Tie the front left landing leg to the cross rail and brace it fore and aft against the body. The rear right leg takes the same part, turned half round. Left and right are as seen from ahead, facing the nose, so the front left leg is on the starboard side. Datum: the aircraft's centre at ground level; x outboard, here to starboard, y forward, z up.

- Rail: 25.4 mm square, front face at y 344.4, mid-height z 471; M5 bolts at x 298 and 340.
- Leg: its rear face crosses z 497 at y 347.5 and leans back 18° going up; the leg also splays 13° outward going down. An M6 screw enters that face at x 330, z 516, and an M5 bolt at x 321.5, z 551.
- Body: flat underside at z 728.9; an M5 screw at x 277, y 66.

A hard landing puts half the loaded weight, 690 N, on the leg's foot. The foot stands 230 mm ahead of the leg's top, so the leg is pushed forward. Outdoor use, spray. 120 a year.

Rail, leg and body can all be reached by one folded strip, which saves a joint between a gusset and a separate brace. I cut it from 3.04 mm 5052, which bends well and stands weather once anodised.

The lowest part lies flat on the rail and fills the gap in front of it. An 18° bend at z 497 lays the next 65 mm on the leg. From there a strut 20 mm wide runs back to the body, after a bend of 38.1°; a last one of 33.9° turns its foot level. The three add up to 90°.

The landing load has a moment of 690 × 0.23 = 159 N m about the leg's top. The strut's line passes 119 mm from there, so it is pulled with 1.3 kN, or 22 MPa. Because it is pulled and not pushed, a flat strip will do. Its two ends pry on their fixings, so I fold it close to both, 8 mm from the middle of the screw and of the leg's M5 bolt. At the foot 0.74 kN pulls down, 3.3 mm from the edge of the screw's head: that is 2.4 N m, or 100 MPa with the pull. At the leg 0.83 kN pulls away from the M5 bolt, 3.9 mm from the edge of its nut: 3.2 N m on a width of 32 mm, or 76 MPa with the pull. With the bends 12 and 15 mm from the fixings, both ends would come to 200 MPa. 5052-H32 is only sure to 160 MPa, so a hard landing could bend them. Folding would pull holes so near a bend out of round, so these two are drilled afterwards. The strip must still be load-tested. The plate widens at the leg and rail to surround their bolts.

The model, in build123d:

```python
"""Gusset left. x runs from the aircraft's centre, outboard negative; y runs up from the knee at z 497, and z forward from the rail's front face."""

import math
from itertools import accumulate
from build123d import *

ARM_Z = 770                         # arm axis above the floor
THIN = 1.52
THICK = 3.04
K_FACTOR, SPRING_K = 0.38, 0.5      # for a bend radius of one thickness, and of four
CLEAR = {3: 3.4, 4: 4.5, 5: 5.5, 6: 6.6, 8: 9}
BAY_H = 76.2                        # between the plates
BAY_Z = ARM_Z - BAY_H / 2
FLOOR_Z = BAY_Z - THIN
BEAM_BOLT_Y = 66
CAGE_BOLT_X = 277
LEG_TOP, LEG_RAKE, LEG_SPLAY = (279, 285), 18, 13
LEG_D = 25.4
LEG_RAIL_BOLTS = (227, 189)
RAIL = 25.4
RAIL_Z = 471
RAIL_UNDER = RAIL_Z - RAIL / 2
# The strut's two bends lie 8 mm from their fixings, so that its ends hardly pry; those two holes are drilled after folding
KNEE_Z, GUSSET_X, GUSSET_BOLTS, GUSSET_H = 497, (286, 353), (298, 340), 65
STRUT_W, STRUT_FOOT = 20, 8        # the gusset runs on as a strut to the body's screw, and braces the leg fore and aft
RAIL_FRONT = LEG_TOP[1] + (FLOOR_Z - KNEE_Z) * math.tan(math.radians(LEG_RAKE)) - LEG_D / 2 / math.cos(math.radians(LEG_RAKE)) - THICK


def turned(angle, x, y):
    """The point (x, y) turned about the origin."""
    c, s = math.cos(math.radians(angle)), math.sin(math.radians(angle))
    return x * c - y * s, x * s + y * c


def outline(points, plane=Plane.XY):
    """A closed outline; a third number rounds that corner."""
    with BuildSketch(plane) as sketch:
        Polygon(*[p[:2] for p in points], align=None)
        for p in points:
            if len(p) > 2:
                fillet(sketch.vertices().sort_by_distance((p[0], p[1], 0))[0], p[2])
    return sketch.sketch


UP = (0, 0, 1)


def allowance(angle, t, r=None):
    """Flat length of a bend whose inside radius is one thickness, or r in spring strip."""
    return math.radians(abs(angle)) * (r + SPRING_K * t if r else (1 + K_FACTOR) * t)


def setback(angle, t, r=None):
    """From a bend's outer corner to its bend line in the flat."""
    return ((r or t) + t) * math.tan(math.radians(abs(angle)) / 2) - allowance(angle, t, r) / 2


def folded(blank, t, bends, r=None):
    """Sheet metal: a flat blank with its bends (point on the line, way to the flange, angle up), the outermost first."""
    sheet = Solid.extrude(blank.faces()[0], (0, 0, t))
    for point, way, angle in bends:
        way, zone = Vector(*way, 0), allowance(angle, t, r)
        start = Vector(*point, 0) - way * zone / 2
        hinge = Axis(start + Vector(0, 0, (r or t) + t if angle > 0 else -(r or t)), way.cross(Vector(UP)))
        base = sheet.split(Plane(start, z_dir=way), Keep.BOTTOM)
        flanges = sheet.split(Plane(start + way * zone, z_dir=way), Keep.TOP)
        roots = [f for f in base.faces() if abs((f.center() - start).dot(way)) < 1e-4 and f.normal_at().dot(way) > 0.99]
        knees = [Solid.revolve(f, abs(angle), hinge if angle > 0 else hinge.reverse()) for f in roots]
        flanges = flanges if isinstance(flanges, list) else flanges.solids()
        sheet = base.fuse(*knees, *[f.translate(-way * zone).rotate(hinge, angle) for f in flanges]).clean().solid()
    return sheet


def down_leg(s):
    """A point s down the right leg's rear face: its x, and how far it lies down that face from the height FLOOR_Z."""
    x, drop = turned(LEG_SPLAY, 0, -s)
    return LEG_TOP[0] + x, LEG_D / 2 * math.tan(math.radians(LEG_RAKE)) - drop


STRUT_RUN = RAIL_FRONT + THICK - GUSSET_H * math.sin(math.radians(LEG_RAKE)) - BEAM_BOLT_Y - STRUT_FOOT
STRUT_RISE = FLOOR_Z - THIN - KNEE_Z - GUSSET_H * math.cos(math.radians(LEG_RAKE))
STRUT_ANGLE = math.degrees(math.atan2(STRUT_RUN, STRUT_RISE))
GUSSET_ANGLES = (LEG_RAKE, STRUT_ANGLE - LEG_RAKE, 90 - STRUT_ANGLE)
GUSSET_BACKS = [setback(angle, THICK) for angle in GUSSET_ANGLES]
GUSSET_LINES = list(accumulate((-GUSSET_BACKS[0], GUSSET_H - sum(GUSSET_BACKS[:2]), math.hypot(STRUT_RUN, STRUT_RISE) - sum(GUSSET_BACKS[1:]))))
GUSSET_BENDS = [((0, line), (0, 1), -angle) for line, angle in zip(GUSSET_LINES, GUSSET_ANGLES)][::-1]


def gusset_blank(hand):
    """Joins a leg to a rail and to the body: y = 0 is the knee, the part below it lies on the rail."""
    knee = (FLOOR_Z - KNEE_Z) / math.cos(math.radians(LEG_RAKE))
    flat = lambda s: (down_leg(s)[0], knee - down_leg(s)[1] - 2 * GUSSET_BACKS[0])
    (inner, outer), foot, half = GUSSET_X, RAIL_UNDER - KNEE_Z, STRUT_W / 2
    top_x, top, heel = outer - 18 - GUSSET_H * math.tan(math.radians(LEG_SPLAY)), GUSSET_LINES[1] + 6, GUSSET_LINES[2] - 6
    bolt_y = GUSSET_LINES[2] - GUSSET_BACKS[2] + STRUT_FOOT
    points = [(inner, foot, 3), (outer, foot, 3), (outer, 2), (top_x + 16, top - 12), (top_x + 16, top), (top_x + half - 6, top + 36), (CAGE_BOLT_X + half, heel), (CAGE_BOLT_X + half, bolt_y + 9, 4),
              (CAGE_BOLT_X - half, bolt_y + 9, 4), (CAGE_BOLT_X - half, heel), (top_x - half - 6, top + 36), (top_x - 16, top), (top_x - 16, top - 12), (top_x - 9, 28), (inner, 2)]
    with BuildSketch() as blank:
        add(outline([(hand * p[0], *p[1:]) for p in points[::hand]]))
        with Locations([(hand * x, RAIL_Z - KNEE_Z) for x in GUSSET_BOLTS] + [(hand * CAGE_BOLT_X, bolt_y)]):
            Circle(CLEAR[5] / 2, mode=Mode.SUBTRACT)
        for s, d in zip(LEG_RAIL_BOLTS, (6, 5)):
            with Locations((hand * flat(s)[0], flat(s)[1])):
                Circle(CLEAR[d] / 2, mode=Mode.SUBTRACT)
    return blank.sketch


hand = -1

with BuildPart() as gusset:
    add(folded(gusset_blank(hand), THICK, GUSSET_BENDS))

result = gusset.part
```
